Our patrol robot works alone at night, so its tyres must not go flat. Take the tyre's middle plane on the wheel axis as datum, outward positive. The axle stands 131 mm above ground.

- Drum: 168 mm across from −32 to 26, with a waist of 161 mm between −11 and 13. Its outer rim, from 73 to 84 mm radius, has eight notches cut right through it, 30 mm wide and 10 deep along the axis, open outward.
- Inboard, a flange of 174 mm diameter is screwed against the drum's end at −32.
- Outboard, a disc of 160 mm diameter is screwed on the drum's face at 26.

The tyre must go on from outboard without special tools. Keep it within 45 mm either side of the datum. It carries 125 N standing and 375 N at a kerb, and passes 25 N m of peak torque. It also scrubs sideways whenever the robot turns on the spot. Colour white. Yearly need is 160.

Without air, the give must come from the shape. Between radii 90 and 119 mm run 28 cells, parted by curved spokes 5 mm thick, which bend before the tread band does. The cells go straight through the 80 mm width, so a two-part mould can form them.

The 164.5 mm bore stretches 2 % over the drum and grips it. Torque goes through eight lugs, 29.6 mm wide, in the drum's notches: 25 N m at 79 mm radius is about 40 N a lug. The outboard disc keeps the lugs in their notches, and the notches' floors at 16 stop them inboard, so the tyre can't walk off while scrubbing. The step at −32 adds little: the stretch moves its inner edge from 85 to about 86.7 mm radius, and the inboard flange ends at 87.

White natural rubber of 80 Shore A is moulded. The tread is only 2 mm deep, with five grooves round it and 72 zigzags across. It needs four mould segments that draw out sideways; 72 divides by four, so they are alike.

The model, in CadQuery:

```python
"""Tyre. Airless tyre, 80 Shore A."""

import math
import cadquery as cq

WHEEL_D, TYRE_W, TYRE_BORE = 262, 80, 164.5  # the tyre is stretched 2 % over the drum
CELLS, CELL_IN, CELL_OUT, SPOKE_T = 28, 90, 119, 5
TREAD_PITCHES, TREAD_DEPTH, TREAD_GROOVE, RIB_PITCH = 72, 2, 1.6, 11
LUGS, LUG_W, LUG_R = 8, 30, 73
DRUM_D = 168
DRUM_OPEN = -32
DRUM_FACE = 26
NOTCH_FLOOR = 16
COVER_D = 174
SIDES = (-1, 1)


def polar(radius, angle):
    return radius * math.cos(math.radians(angle)), radius * math.sin(math.radians(angle))


def spin(points):
    """Revolves points (radius, z) about z."""
    return cq.Workplane("XZ").polyline(points).close().revolve(360, (0, 0, 0), (0, 1, 0))


def ring(tool, count):
    """Copies of a solid, evenly turned about z."""
    shape = tool.val()
    return cq.Workplane("XY").polarArray(0, 0, 360, count).eachpoint(lambda loc: shape.moved(loc))


def tyre_cell():
    """One of the cells between the curved spokes."""
    middle, flanks = (CELL_IN + CELL_OUT) / 2, []
    for side in SIDES:
        half = lambda r: 180 / CELLS - math.degrees(SPOKE_T / 2 / r)
        flanks.append([polar(r, side * half(r) + bow) for r, bow in ((CELL_IN, 0), (middle, 2), (CELL_OUT, 0))])
    low, high = flanks
    return (
        cq.Workplane("XY", origin=(0, 0, -TYRE_W / 2))
        .moveTo(*low[0])
        .threePointArc(low[1], low[2])
        .threePointArc((CELL_OUT, 0), high[2])
        .threePointArc(high[1], high[0])
        .threePointArc((CELL_IN, 0), low[0])
        .close()
        .extrude(TYRE_W)
        .edges("|Z")
        .fillet(2)
    )


def tyre_profile():
    r, half = WHEEL_D / 2, TYRE_W / 2
    return [(TYRE_BORE / 2, DRUM_OPEN + 5), (DRUM_D / 2 + 1, DRUM_OPEN), (COVER_D / 2 + 0.5, DRUM_OPEN), (COVER_D / 2 + 0.5, -half),
            (r - 1.5, -half), (r, -half + 12), (r, half - 12), (r - 1.5, half),
            (DRUM_D / 2 + 2, half), (DRUM_D / 2, half - 4), (DRUM_D / 2, DRUM_FACE + 2), (TYRE_BORE / 2, DRUM_FACE - 1)]


r = WHEEL_D / 2  # moulded in white rubber, since no printer here takes an elastomer
zigzag = [(2 * (-1) ** k, k * RIB_PITCH) for k in range(-4, 5)]
groove = (
    cq.Workplane("YZ")
    .workplane(offset=r - TREAD_DEPTH + 0.4)
    .polyline([*[(u - TREAD_GROOVE / 2, v) for u, v in zigzag], *[(u + TREAD_GROOVE / 2, v) for u, v in reversed(zigzag)]])
    .close()
    .extrude(2 * TREAD_DEPTH)
)

# the outer shoulders are the largest edges of the two side faces
tyre = spin(tyre_profile()).faces("<Z or >Z").edges(cq.selectors.RadiusNthSelector(-1)).fillet(9)
for k in range(-2, 3):
    z, w = k * RIB_PITCH, TREAD_GROOVE * (0.5 if k else 0.8)
    tyre = tyre.cut(spin([(r - TREAD_DEPTH, z - w), (r + 1, z - w), (r + 1, z + w), (r - TREAD_DEPTH, z + w)]))

lugs = (
    cq.Workplane("XY", origin=(0, 0, NOTCH_FLOOR))
    .polarArray(LUG_R + 6.5, 0, 360, LUGS)
    .rect(13, LUG_W - 0.4)
    .extrude(DRUM_FACE - NOTCH_FLOOR)
)
tyre = tyre.union(lugs)
tyre = tyre.cut(ring(tyre_cell(), CELLS))
tyre = tyre.cut(ring(groove, TREAD_PITCHES))

result = tyre
```
